Design the support for a small computer in the middle bay of a mobile robot.

- The computer measures 115 mm across the bay, 48 along it and 70 high, and weighs 0.7 kg. Two M4 threads in its underside lie 70 mm apart across the bay.
- Its fan draws and blows through the two 115 mm wide faces, which must stay free. Plugs rise from its top, and three USB plugs leave its front wide face, above the grille.
- Two rails run along the bay. Their flat tops are the datum, with M4 nuts at 73 mm each side of the middle; their inner edges lie at 65 mm.
- The robot's cover lies 78 mm above the rail tops.
- The support must come out upward with the computer on it.
- Dry indoor air, 40 a year.

Standing on a 2 mm plate across the rails, the computer would leave only 78 − 2 − 70 = 6 mm under the cover, too little for its plugs. So it hangs between them. The tray's floor lies 58 mm below the rail tops, which leaves 66 mm above the computer.

One strip of 2 mm galvanised sheet does this with four bends: two flanges on the rails, two walls and a floor. It is 126 mm wide outside and passes the rails' inner edges with 2 mm to spare on each side; inside, 122 mm takes the 115 mm case. The strip is 48 mm long, like the computer, and open at both ends, so both grilles and the front USB sockets stay free.

All four holes are 4.5 mm: two over the rail nuts and two under the computer's threads. Zinc-coated sheet needs no paint in dry air.

The part in build123d (millimetres):

```python
"""Computer hanger."""

from math import acos, sin, tan
from build123d import *

Z = Vector(0, 0, 1)
SIDES = (-1, 1)  # left, right
SHEET = 2
SHELF_X = 73
UNIT_HOLES = 70


def across(y):
    """The plane across the robot at y: sketch (x, z); it extrudes to the rear."""
    return Plane.XZ.offset(-y)


def rounded_corner(before, corner, after):
    """A sharp corner's point, or the start, middle and end of a round one."""
    b, r = Vector(corner[:2]), sum(corner[2:])
    if not r:
        return [b]
    u, v = (Vector(before[:2]) - b).normalized(), (Vector(after[:2]) - b).normalized()
    half = acos(u.dot(v)) / 2
    return [b + u * (r / tan(half)), b + (u + v).normalized() * (r / sin(half) - r), b + v * (r / tan(half))]


def with_neighbours(corners):
    return list(zip(corners[-1:] + corners[:-1], corners, corners[1:] + corners[:1]))


def outline(corners):
    """A sketch through corners (x, y), or (x, y, radius) where they are rounded."""
    turns = [rounded_corner(*three) for three in with_neighbours(corners)]
    with BuildSketch() as sketch:
        with BuildLine():
            for _, turn, following in with_neighbours(turns):
                if len(turn) == 3:
                    ThreePointArc(*turn)
                Line(turn[-1], following[0])
        make_face()
    face = sketch.sketch.face()
    return face if face.normal_at().Z > 0 else -face


def mitre(before, corner, after):
    """How a corner moves when both its edges move 1 to their left, and whether it turns left (1) or right (-1)."""
    u, v = (Vector(corner[:2]) - Vector(before[:2])).normalized(), (Vector(after[:2]) - Vector(corner[:2])).normalized()
    return Z.cross(u + v) / (1 + u.dot(v)), 1 if u.cross(v).Z > 0 else -1


def folded(line, t, r=None):
    """The section of a bent sheet: line is one face, the metal lies to its left, r is the inside radius."""
    r = r or t
    near, far = [], []
    for k, b in enumerate(line):
        a = line[k - 1] if k else (2 * b[0] - line[1][0], 2 * b[1] - line[1][1])
        c = line[k + 1] if k + 1 < len(line) else (2 * b[0] - a[0], 2 * b[1] - a[1])
        way, turn = mitre(a, b, c)
        bent = 0 < k < len(line) - 1
        near.append((*b, bent * (r + t * (turn > 0))))
        far.append((b[0] + way.X * t, b[1] + way.Y * t, bent * (r + t * (turn < 0))))
    return outline(near + far[::-1])


def rounds(d, span, points=((0, 0),), plane=Plane.XY, mode=Mode.ADD):
    """Cylinders at points of a plane, between two heights above it."""
    with Locations(*[plane.location * Pos(*p, sum(span) / 2) for p in points]):
        Cylinder(d / 2, abs(span[1] - span[0]), mode=mode)


def holes(d, span, points=((0, 0),), plane=Plane.XY):
    rounds(d, span, points, plane, Mode.SUBTRACT)


HANGER_DROP = 60

with BuildPart() as piece:
    extrude(across(0) * folded([(-SHELF_X - 8, 0), (-63, 0), (-63, -HANGER_DROP), (63, -HANGER_DROP), (63, 0), (SHELF_X + 8, 0)], SHEET), 24, both=True)
    holes(4.5, (-HANGER_DROP, SHEET), [(s * x, 0) for s in SIDES for x in (SHELF_X, UNIT_HOLES / 2)])

result = piece.part
```
